This part hangs a 0.7 kg vacuum gripper from a robot wrist. We need 500 a year.

Take the flat top of the gripper's block as the datum. The block has a 15 mm round recess, 2.5 mm deep, and four M3 threads on a 25 mm circle, at 45° to the block's sides. At the other end is the wrist's socket: 18 H7, 28 mm deep, with a flat 7.8 mm from the axis along its innermost 20 mm. The flat faces the block's front, the long side with the hose's port. An M12 draw bolt pulls the part against the socket's floor.

A hose and three cables are tied to the part 91 mm above the datum with a 3.6 mm tie. Leave at least 30 mm between the tie and the socket's mouth.

The upward pull is 110 N. Sideways moves bend the part with 6.6 N m at the socket's mouth. Keep it light.

The length follows from the stack: 91 mm to the tie, half its width, 30 mm of free shank and 28 mm in the socket make 151 mm. I take 155 mm.

Aluminium 6061-T6 bar, turned, suits a light round part. The shank is 18 mm h7. An 11 mm bore in the lower half and 10.2 mm above it save mass and leave the core size for the M12 thread, 20 mm deep. At the socket's mouth the section modulus is 513 mm³, so 6.6 N m gives 13 MPa.

The foot is a 32 mm flange, 3.5 mm thick, with four 3.4 mm holes. Two milled flats, 24 mm apart, leave about 1.5 mm outside the holes. The root radius is only 0.4 mm, so that M3 socket heads clear it. A 14.96 mm pilot, 2 mm long, centres the part and stays off the recess's floor. The driving flat is milled 7.8 mm from the axis, parallel to the flange's flats. Its tolerance is +0/−0.05 mm, so that it passes the socket's flat. Its length is 20 mm +0.5/+0.2, so that the end face meets the socket's floor before the flat's shoulder meets the socket's flat.

The end face is a ring of only 76 mm², so the draw bolt is tightened to 10 N m. That pulls with about 4 kN and puts 55 MPa on the ring. The usual 80 N m for a steel M12 would crush it. The robot's shaking could loosen so lightly tightened a bolt, so its thread is set with medium thread locker.

CAD program (CadQuery, mm):

```python
"""Stem. An 18 mm shank with a driving flat and a draw thread for the robot's wrist, on a flange with two flats."""

import math
import cadquery as cq

EDGE = 0.3  # broken edges and lead-ins
M3_CLEAR = 3.4
STEM_D, STEM_ROUND = 18, 0.4
STEM_L, STEM_BORE = 155, 11
SHANK_FLAT, SHANK_FLAT_L = 7.8, 20  # its top 28 mm go into an 18 H7 socket on the wrist: the end face sets the height and one flat the angle
DRAW_BOLT, DRAW_CORE, DRAW_TAP = 12, 10.2, 20  # the socket's M12 draw bolt carries the tool
STEM_FLANGE, STEM_FLATS, STEM_FLANGE_T, STEM_BEVEL, STEM_PCD = 32, 24, 3.5, 0.7, 25
STEM_PILOT = 15
STEM_PILOT_L = 2


def half_section(outside, inside):
    """Half section of a round piece about Z. Both lists hold (diameter, z) corners and run upward."""
    points = [(d / 2, z) for d, z in [*outside, *inside[::-1]]]
    return cq.Workplane("XZ").polyline(points).close()


def foot(d, z, c=EDGE):
    """Chamfered lower end of a shaft; a negative c gives the mouth of a bore."""
    return [(d - 2 * c, z), (d, z + abs(c))]


def crown(d, z, c=EDGE):
    """Chamfered upper end of a shaft; a negative c gives the mouth of a bore."""
    return [(d, z - abs(c)), (d - 2 * c, z)]


def cone(d, angle=118):
    """Length of a drill's point."""
    return d / 2 / math.tan(math.radians(angle / 2))


STEM_OUT = [*foot(STEM_PILOT - 0.04, -STEM_PILOT_L), (STEM_PILOT - 0.04, 0), (STEM_FLANGE, 0), *crown(STEM_FLANGE, STEM_FLANGE_T, STEM_BEVEL), (STEM_D, STEM_FLANGE_T), *crown(STEM_D, STEM_L, 1)]
STEM_IN = [
    *foot(STEM_BORE, -STEM_PILOT_L, -EDGE), (STEM_BORE, STEM_L / 2), (DRAW_CORE, STEM_L / 2 + cone(STEM_BORE - DRAW_CORE)),
    (DRAW_CORE, STEM_L - DRAW_TAP), (DRAW_BOLT, STEM_L - DRAW_TAP), *crown(DRAW_BOLT, STEM_L, -EDGE)]

flats = cq.Workplane("XY").box(STEM_FLANGE + 1, STEM_FLATS, 3 * STEM_L)
shank_flat = (
    cq.Workplane("XY")
    .box(STEM_D, STEM_D, SHANK_FLAT_L)
    .translate((0, -SHANK_FLAT - STEM_D / 2, STEM_L - SHANK_FLAT_L / 2))
)
screws = (
    cq.Workplane("XY")
    .polarArray(STEM_PCD / 2, 45, 360, 4)
    .circle(M3_CLEAR / 2)
    .extrude(STEM_FLANGE_T)
)

stem = (
    half_section(STEM_OUT, STEM_IN)
    .revolve(360, (0, 0, 0), (0, 1, 0))
    .edges("%CIRCLE")
    .filter(lambda e: abs(e.radius() - STEM_D / 2) < 0.01 and e.Center().z < STEM_FLANGE_T + 1)
    .fillet(STEM_ROUND)
    .intersect(flats)
    .cut(shank_flat)
    .cut(screws)
)

result = stem
```
